This heat sink serves the mains side of a 2.9 kW power supply. It cools four TO-247 devices, 30 W together, and a bridge rectifier of 22 W, in forced air that flows along the row.

Datum: the mounting face, the circuit board's surface, and the middle of the four devices. The devices are 16 mm wide at 19 mm pitch and bear from 4 to 25 mm above the board, through an insulating pad. Their spring clip takes two M3 screws at 19 mm either side, 40.9 mm up. The bridge, 30 × 20 mm, has one M3 screw 55 mm along and 12.1 mm up.

M3 screws from under the board hold the heat sink at -34 and +66 mm, 5.5 mm behind the face; they reach 6 mm above the board. The devices' live leads enter the board 2.4 to 2.7 mm ahead of the face, at a different voltage from the heat sink, which is itself live: it is tied to the minus of the 400 V bus. The earthed case is 30 mm behind the face. 50,000 a year.

Air flows along the row, so the fins can run that way too and the section stays constant. That suits an extrusion in 6063-T6, sawn to 110 mm, drilled and tapped.

Nine fins, 1.4 mm thick and 15 mm long at 4.8 mm pitch, stand on a 6 mm spine. Their sides give about 9 × 2 × 15 × 110 mm = 297 cm². At an assumed 40 W/m²K, 52 W puts them about 44 K above the air; this is to be tested. The tips are 21 mm behind the face, which leaves 9 mm of air between the live fins and the case.

The spine is thick enough for full M3 threads. The clip and bridge holes open between fins, so they can be drilled right through.

The lowest 3.5 mm is set back 2.5 mm from the mounting face. That puts the foot at least 4.9 mm from the leads' centres, where a straight face would leave 2.4. The metal behind is thickened up to 9 mm height, so the 7 mm deep foot holes stay enclosed.

CAD program (CadQuery, mm):

```python
"""Input heat sink."""

import cadquery as cq

SINK_L, SINK_H, SPINE, BRIDGE_ROOM = 78, 44, 6, 32
FOOT_Y, FOOT_STEP, FOOT_H = 2.5, 3.5, 9                       # the foot is set back: 4.9 to the centres of the nearest live leads
FINS, FIN_T, FIN_L, FIN_PITCH = 9, 1.4, 15, 4.8
COMB = (SINK_H, FINS, FIN_T, FIN_L, FIN_PITCH)
INPUT_SINK_FEET = (-34, 34 + BRIDGE_ROOM)
FOOT_DEPTH = 7
DEVICE_PITCH = 19
FIN_GAPS = [SINK_H - (FIN_T + FIN_PITCH) / 2 - k * FIN_PITCH for k in range(FINS - 1)]     # tapped holes open between fins
BRIDGE_X = 55
BRIDGE_Z = FIN_GAPS[6]
CLIP_SCREWS = [(x, FIN_GAPS[0]) for x in (-DEVICE_PITCH, DEVICE_PITCH)]


def sink_section(height, fins, fin_t, fin_l, pitch):
    """Corners (y, z) of an extruded comb; the devices lie on y = 0."""
    root, tip = FOOT_Y + SPINE, SPINE + fin_l
    corners = [(0, height), (0, FOOT_STEP), (FOOT_Y, FOOT_STEP), (FOOT_Y, 0), (root, 0)]
    for k in reversed(range(fins)):
        top = height - k * pitch
        below, root = root, SPINE if top > FOOT_H else root
        corners += [(below, top - fin_t), (tip, top - fin_t), (tip, top), (root, top)]
    return corners[:-1]


length = SINK_L + BRIDGE_ROOM

sink = (
    cq.Workplane("YZ")
    .workplane(offset=-SINK_L / 2)
    .polyline(sink_section(*COMB))
    .close()
    .extrude(length)
)

# M3 holes up into the foot
sink = (
    sink.copyWorkplane(cq.Workplane("XY"))
    .pushPoints([(x, FOOT_Y + SPINE / 2) for x in INPUT_SINK_FEET])
    .circle(1.5)
    .cutBlind(FOOT_DEPTH)
)

# M3 holes through the spine, for the clip and the bridge
sink = (
    sink.copyWorkplane(cq.Workplane("XZ"))
    .pushPoints(CLIP_SCREWS + [(BRIDGE_X, BRIDGE_Z)])
    .circle(1.5)
    .cutBlind(-SPINE)
)

result = sink
```
